At each shoulder of a serving robot an arm must come off for repair and go back at exactly the same angle. This flange is the fixed half of that joint. 400 a year.

Datum: the joint's axis, x towards the upper end of the arm's core.
- Outer face: an aluminium block, 50 mm in diameter, with M6 threads at (0, ±19) and 5 mm dowels on a 38 mm circle at 45° and 225°.
- Inner face: a steel bar, 20 × 16 mm, ends square on the axis. Its 20 mm side is turned 20° from x. Screw heads, 10 mm across, lie beside it.
- Leads with plugs 10 mm wide cross the joint from x = −15 outward, y = 0.

The loaded trays twist the joint about its axis with 22 N·m. The shell round it leaves a 57 mm hole. Dry, indoors.

The twist decides the joint. The two dowels take it: 22 N·m over 38 mm is 580 N each, which presses about 20 MPa on the holes of a 6 mm plate. Screws in clearance holes would hold by friction only and would let the arm return at a slightly different angle.

The bar is welded on, so the flange is mild steel too, a plain laser-cut disc of 50 mm to match the block. Welding pulls it, so the dowel holes are reamed afterwards, in a jig. The screw holes are 6.6 mm. Their heads start 14 mm from the axis, which leaves room for a 3 mm fillet weld round the bar.

A notch 12 mm wide, open at the rim and reaching in to x = −15, lets the leads through with their plugs on. The flange is zinc plated after welding, with the fits masked.

The part in CadQuery (millimetres):

```python
"""Shoulder flange."""

import math
import cadquery as cq

CLEAR = {3: 3.4, 4: 4.5, 5: 5.5, 6: 6.6, 8: 9}  # clearance holes
THICK_PLATE = 6
SHOULDER_D = 50
SHOULDER_PCD = 38
DOWEL_D = 5
LEAD_WAY = 12
NOTCH_X = -21


def polar(r, angle):
    return r * math.cos(math.radians(angle)), r * math.sin(math.radians(angle))


SHOULDER_SCREWS, SHOULDER_DOWELS = ([polar(SHOULDER_PCD / 2, a + k) for k in (0, 180)] for a in (90, 45))  # the heads stand off the bar's flats, clear of its 3 mm fillet weld


def lead_notch(body):
    return (
        body.pushPoints([(NOTCH_X - LEAD_WAY / 2, 0)])
        .slot2D(2 * LEAD_WAY, LEAD_WAY)
        .cutThruAll()
    )


flange = (
    cq.Workplane("XY")
    .circle(SHOULDER_D / 2)
    .extrude(THICK_PLATE)
    .faces(">Z")
    .workplane(origin=(0, 0, THICK_PLATE))
    .pushPoints(SHOULDER_SCREWS)
    .hole(CLEAR[6])
    .pushPoints(SHOULDER_DOWELS)
    .hole(DOWEL_D)  # H7, reamed after welding
)
flange = lead_notch(flange)

result = flange
```
